- Holds the battery of a tracked robot in place while it drives, and while people carry it or stand it on edge.
- Battery: 320 x 190 x 85, 7.9 kg, on a soft pad 6 thick.
- Datum: middle of the battery; x across, y aft.
- Fixing: four M4 standoffs, which stand 7 above the hull's floor, at x ±120, y ±65.
- A hook-and-loop strap, 40 wide, goes round battery and tray and passes through the gap below.
- Room: cables run beyond x ±170 and y 105; another tray begins at y -118.
- Inside a sealed hull.
- One a robot, 300 a year.

The strap holds the battery down, so the tray only has to stop it sliding. A shallow pan does that: 5052-H32 sheet, 2 mm thick, laser-cut with four flanges folded up. It stays uncoated in the dry hull, and its corners need no welds.

The inside is 325 x 195, which leaves the battery 2.5 mm all round. The outside, 329 x 199, stays within the room between the cables.

The flanges are 26 high. Floor and pad take 8 of that, so 18 mm grip the battery's sides. With the robot on edge, all 78 N may rest on a short flange. Taken at its top edge, that is 78 x 24 = 1.9 N m on a fold 190 long, or 15 MPa.

Four holes of 4.5 match the standoffs. There is no flange or rib underneath, so the strap passes freely through the 7 mm gap.

CAD program (CadQuery, mm):

```python
"""Battery tray."""

import cadquery as cq

TRAY_T = 2
BATTERY = (320, 190, 85)
BATTERY_Y = 110
UPSTAND = 26
BATTERY_FEET = [(x, BATTERY_Y + y) for x in (-120, 120) for y in (-65, 65)]
CLEAR = {3: 3.4, 4: 4.5, 5: 5.5, 6: 6.6, 8: 9}


def folded(width, length, high, t, r):
    """A sheet folded up along both sides, running along y, its outer face on z = 0; r is the inside radius."""
    inside = (
        cq.Workplane("XY", origin=(0, 0, t))
        .box(width - 2 * t, length, high - t, centered=(True, True, False))
        .edges("|Y and <Z")
        .fillet(r)
    )
    return (
        cq.Workplane("XY")
        .box(width, length, high, centered=(True, True, False))
        .edges("|Y and <Z")
        .fillet(r + t)
        .cut(inside)
    )


def pan(width, depth, high, t):
    """A sheet with four flanges of that height, its floor's outer face on z = 0; the side flanges close the corners."""
    bend = 2 * t
    sides = folded(width, depth - 2 * bend, high, t, t)
    ends = folded(depth, width - 2 * bend, high, t, t).rotate((0, 0, 0), (0, 0, 1), 90)
    flanges = (
        cq.Workplane("XY", origin=(0, 0, bend + 1))
        .pushPoints([(-(width - t) / 2, 0), ((width - t) / 2, 0)])
        .rect(t, depth - 2 * (t + 0.3))
        .extrude(high - bend - 1)
    )
    return sides.union(ends).union(flanges)


BAY = (BATTERY[0] / 2 + 2 * TRAY_T + 0.5, BATTERY[1] / 2 + 2 * TRAY_T + 0.5)
BAY_FEET = [(x, y - BATTERY_Y) for x, y in BATTERY_FEET]

holes = cq.Workplane("XY").pushPoints(BAY_FEET).circle(CLEAR[4] / 2).extrude(TRAY_T)
tray = pan(2 * BAY[0], 2 * BAY[1], UPSTAND, TRAY_T).cut(holes)

result = tray
```
